On a motorcycle-shaped robot kit the neck rises at 45 degrees from an upright body. This part joins the left neck plate to the left side plate. The plates are parallel, 3.0 mm apart face to face, with 3.2 mm holes through 3 mm of plastic.

Take the middle of the side plate's four holes as datum, x up along the neck and y square to it, up and aft.
- Side plate holes: (±8.49, 0) and (0, ±8.49).
- Neck plate holes: (33.6, -10.2), (21.6, 1.8), (9.6, -10.2) and (3.6, -4.2).
- Two screw heads, 5.6 mm across, stand on the side plate 18 mm straight above the datum, 6 mm ahead and 6 mm behind. A gearmotor begins 11.9 mm behind the datum.
- Worst load: 5.6 N and 1.0 N m in the plane of the plates.
- Children push it together and pull it apart.

Needed: 10,000 a year.

The gap sets the thickness at 3 mm. Four pegs stand on each face, 3.22 mm across for a light grip and 3 mm long to fill the plates.

Eight round pegs would fight over small errors of pitch. So in each group one peg is round and locates, and three are diamond-shaped: they grip across the line to the round one and are relieved along it. They therefore still resist turning. In the side plate's group 1.0 N m puts about 30 N on the furthest peg, or 4 MPa over a full 3.22 mm section and somewhat more on a relieved one. The round peg has to balance the other three and takes the most, about 59 N or 7 MPa, which ABS still bears well.

The outline is a 40 × 19 mm bar along the neck, merged with a 19 mm square turned by 45 degrees. At 19 mm wide the bar clears the nearer screw head by 0.4 mm, and in bending it sees 1,000 / 180 = 5.6 MPa.

ABS, injection moulded flat, suits these peg fits. The pegs draw straight out of the two mould halves.

CAD program (CadQuery, mm):

```python
"""Left neck gusset.

The origin is the middle of the bar, halfway through its thickness; x and y run as in the brief, whose datum lies at (-18.6, 4.2).
The side plate is on the +z side, the neck plate on the -z side.
"""

import cadquery as cq

PITCH = 12
HALF = PITCH / 2
THICK = 3
HOLE = 3.2
GRIP = 0.02  # interference of a peg or an axle, on the diameter: about 25 N by hand for a round peg, and elastic, so that blocks part and join again
PEG_NOSE, PEG_TAPER = 1.1, 0.04  # a peg's tapered end, and what its radius loses there
PEG_LAND, PEG_RELIEF = 1.2, 0.15  # a diamond peg grips on two lands, and is relieved between them
LEAD_IN = 0.3
DRAFT = 0.6
BEAM_CORNER = 2.5
NECK_Y, NECK_Z, NECK_ANGLE = -73, 55, 45
GUSSET_U, GUSSET_L, GUSSET_W = -21, 40, 19
GUSSET_OUT = [(-6, -HALF), (-18, HALF), (-30, -HALF), (-36, 0)]  # pegs into the neck plate: u up along the neck, w square to it, from the point NECK_Y, NECK_Z on the robot (y aft, z up)
GUSSET_Y, GUSSET_Z = -42, 30  # middle of the four pegs into the side plate


def grid(columns, rows=1):
    """Cell centres of a block, about its middle."""
    return [((i - (columns - 1) / 2) * PITCH, (j - (rows - 1) / 2) * PITCH) for i in range(columns) for j in range(rows)]


def peg(length=THICK, hole=HOLE):
    """A plain round peg on the XY plane, with a tapered end and a lead-in."""
    full, slim = (hole + GRIP) / 2, (hole + GRIP) / 2 - PEG_TAPER
    profile = [(0, 0), (full, 0), (full, length - PEG_NOSE), (slim, length - LEAD_IN), (slim - LEAD_IN, length), (0, length)]
    return cq.Workplane("XZ").polyline(profile).close().revolve(360, (0, 0, 0), (0, 1, 0))


def diamond_peg(length=THICK):
    """A peg that grips across x and is relieved along x, so that it takes up an error of pitch."""
    outline = cq.Sketch().circle(HOLE / 2 - PEG_RELIEF).rect(PEG_LAND, 2 * HOLE).clean()
    lands = cq.Workplane("XY").placeSketch(outline).extrude(length + 1, taper=DRAFT)
    return peg(length).intersect(lands)


def peg_group(places, way, length=THICK):
    """The pegs that enter one block together: the one nearest their middle is round and locates it, the others are diamond pegs, each relieved toward that one."""
    places = [cq.Vector(*at) for at in places]
    middle = sum(places, cq.Vector()) * (1 / len(places))
    locator, *others = sorted(places, key=lambda at: round((at - middle).Length, 3))
    pegs = [peg(length).val().moved(cq.Plane(locator, normal=way).location)]
    for at in others:
        pegs.append(diamond_peg(length).val().moved(cq.Plane(at, xDir=locator - at, normal=way).location))
    return pegs


side = 1

turn = cq.Location((0, 0, 0), (0, 0, -NECK_ANGLE))
x, y, _ = (turn * cq.Location((NECK_Y - GUSSET_Y, GUSSET_Z - NECK_Z, 0))).toTuple()[0]
square = cq.Location((x - GUSSET_U, y, 0)) * turn

end = cq.Workplane("XY").box(GUSSET_W, GUSSET_W, THICK).edges("|Z").fillet(BEAM_CORNER)
plate = (
    cq.Workplane("XY")
    .box(GUSSET_L, GUSSET_W, THICK)
    .edges("|Z")
    .fillet(BEAM_CORNER)
    .union(cq.Workplane(obj=end.val().moved(square)))
)

neck_pegs = peg_group([(u - GUSSET_U, w, -side * THICK / 2) for u, w in GUSSET_OUT], (0, 0, -side))
side_pegs = peg_group([(x, y, side * THICK / 2) for x, y in grid(2, 2)], (0, 0, side))
for pin in neck_pegs + [pin.moved(square) for pin in side_pegs]:
    plate = plate.union(cq.Workplane(obj=pin))

result = plate
```
